Both ends of an indexer's input shaft run in removable holders that must also shift the shaft sideways by at least 0.15 mm either way, to take up play in the cam. Measured inward from the case's outer face, which must stay clear for a reducer, each holder fits a 78 mm bore and a 98.5 mm recess, both centred 1 mm below the shaft, with a shim under its flange at 11 mm, ground at assembly to preload the bearings, and four M4 screws on a 90 mm circle; it holds a 62 mm bearing outer ring, 14 wide, backed at 13 mm, and a 35 x 52 x 7 seal. Allow for 5,500 N radially and 5,000 N outward along the shaft, with oil inside above shaft level; 800 are needed a year.

An off-centre bore does the shifting: bored 1 mm eccentric, the holder moves the shaft 1 x sin 10° = 0.17 mm when turned 10 degrees. Four arc slots in the flange allow that turn, and a pin spanner fits their ends.

The load acts on a lever of only 1 mm, so it tries to turn the holder with 5.5 N m. Four M4 screws at about 3,000 N each still clamp with 7,000 N under the outward 5,000 N, which holds some 35 N m by friction.

C45 is turned outside, then bored in offset jaws, with bearing and seal seats in one chucking so that they share an axis. The flange lies 5 mm below the outer face, which keeps the screw heads under it. A bearing may be 0.2 mm wider than its nominal size; the shim is then ground thicker and the raised face moves out by as much. Level with the outer face, it would stand out against the reducer, so it lies 0.5 mm below, which leaves 0.3 mm for the tolerances of case and shaft. A 1.5 mm lip backs the seal. An O-ring groove, 2 mm deep, closes the outside against the oil and leaves 5 mm of wall at the thin side of the bearing bore. Shallow notches are cut into the raised face beside the slots.

CAD program (CadQuery, mm):

```python
"""Carrier."""

import math

import cadquery as cq

FIT, PRESS = 0.02, 0.03  # play of a locating fit, which comes off the shaft; interference of a press fit
FACE_X = 105
INPUT_BEARING = (35, 62, 18, 14)
INPUT_SEAT = INPUT_BEARING[1] - PRESS
CAGE = 4  # room for the cage behind a cup
INPUT_SEAL = (35, 52, 7)
GROOVE_W = 3.3
GROOVE_H = 2
JOURNAL_D = INPUT_BEARING[0]
CONE_X = 74
CUP_X = CONE_X + INPUT_BEARING[2]
CARRIER_RIM_D = 98
CARRIER_FACE_D = 81.5
CARRIER_STEP = 5
CARRIER_PCD = 90
NOTCH_D = 10
CARRIER_D = 78
CARRIER_L = 28
CARRIER_SEAT = 11
CARRIER_GROOVE = 17
FACE_GAP = 0.5  # from the case's outer face down to the raised face, which a thicker shim moves out
LIP_T = 1.5
ECCENTRIC = 1
SLOT_W = 4.3
SLOT_ARC = 20
# diameter and z of each corner; a chamfer takes two rows
CARRIER_OUT = [(CARRIER_FACE_D - 2 * 0.3, -FACE_GAP), (CARRIER_FACE_D, -FACE_GAP - 0.3),
               (CARRIER_FACE_D, -CARRIER_STEP), (CARRIER_RIM_D, -CARRIER_STEP),
               (CARRIER_RIM_D, -CARRIER_SEAT + 0.3), (CARRIER_RIM_D - 2 * 0.3, -CARRIER_SEAT),
               (CARRIER_D - FIT, -CARRIER_SEAT),
               (CARRIER_D - FIT, -CARRIER_L + 1), (CARRIER_D - FIT - 2 * 1, -CARRIER_L)]
CARRIER_IN = [(INPUT_SEAT + 2 * 0.5, -CARRIER_L), (INPUT_SEAT, -CARRIER_L + 0.5),
              (INPUT_SEAT, CUP_X - FACE_X), (56, CUP_X - FACE_X), (56, CUP_X - FACE_X + CAGE),
              (INPUT_SEAL[1] + 2 * 0.8, CUP_X - FACE_X + CAGE), (INPUT_SEAL[1], CUP_X - FACE_X + CAGE + 0.8),
              (INPUT_SEAL[1], -FACE_GAP - LIP_T), (JOURNAL_D + 1, -FACE_GAP - LIP_T), (JOURNAL_D + 1, 0)]


def turned(rows):
    points = [(d / 2, z) for d, z in rows]
    return cq.Workplane("XZ").polyline(points).close().revolve(360, (0, 0), (0, 1))


def polar(radius, angle):
    return radius * math.cos(math.radians(angle)), radius * math.sin(math.radians(angle))


groove = (
    cq.Workplane("XY", origin=(0, 0, -CARRIER_GROOVE - GROOVE_W))
    .circle((CARRIER_D + 1) / 2)
    .circle(CARRIER_D / 2 - GROOVE_H)
    .extrude(GROOVE_W)
)
bore = turned([(0, -CARRIER_L), *CARRIER_IN, (0, 0)]).translate((0, ECCENTRIC, 0))

# notches at the screw heads
notches = (
    cq.Workplane("XY")
    .polarArray(CARRIER_PCD / 2, 0, 360, 4)
    .circle(NOTCH_D / 2)
    .extrude(-CARRIER_STEP)
)

# screw slots; a pin spanner in their ends turns it
slot_in, slot_out = (CARRIER_PCD - SLOT_W) / 2, (CARRIER_PCD + SLOT_W) / 2
slot = (
    cq.Workplane("XY")
    .moveTo(*polar(slot_out, -SLOT_ARC / 2))
    .threePointArc((slot_out, 0), polar(slot_out, SLOT_ARC / 2))
    .tangentArcPoint(polar(slot_in, SLOT_ARC / 2), relative=False)
    .threePointArc((slot_in, 0), polar(slot_in, -SLOT_ARC / 2))
    .tangentArcPoint(polar(slot_out, -SLOT_ARC / 2), relative=False)
    .close()
    .extrude(-CARRIER_SEAT)
)

carrier = turned([(0, -FACE_GAP), *CARRIER_OUT, (0, -CARRIER_L)]).cut(groove).cut(bore).cut(notches)
for angle in (0, 90, 180, 270):
    carrier = carrier.cut(slot.rotate((0, 0, 0), (0, 0, 1), angle))

result = carrier
```
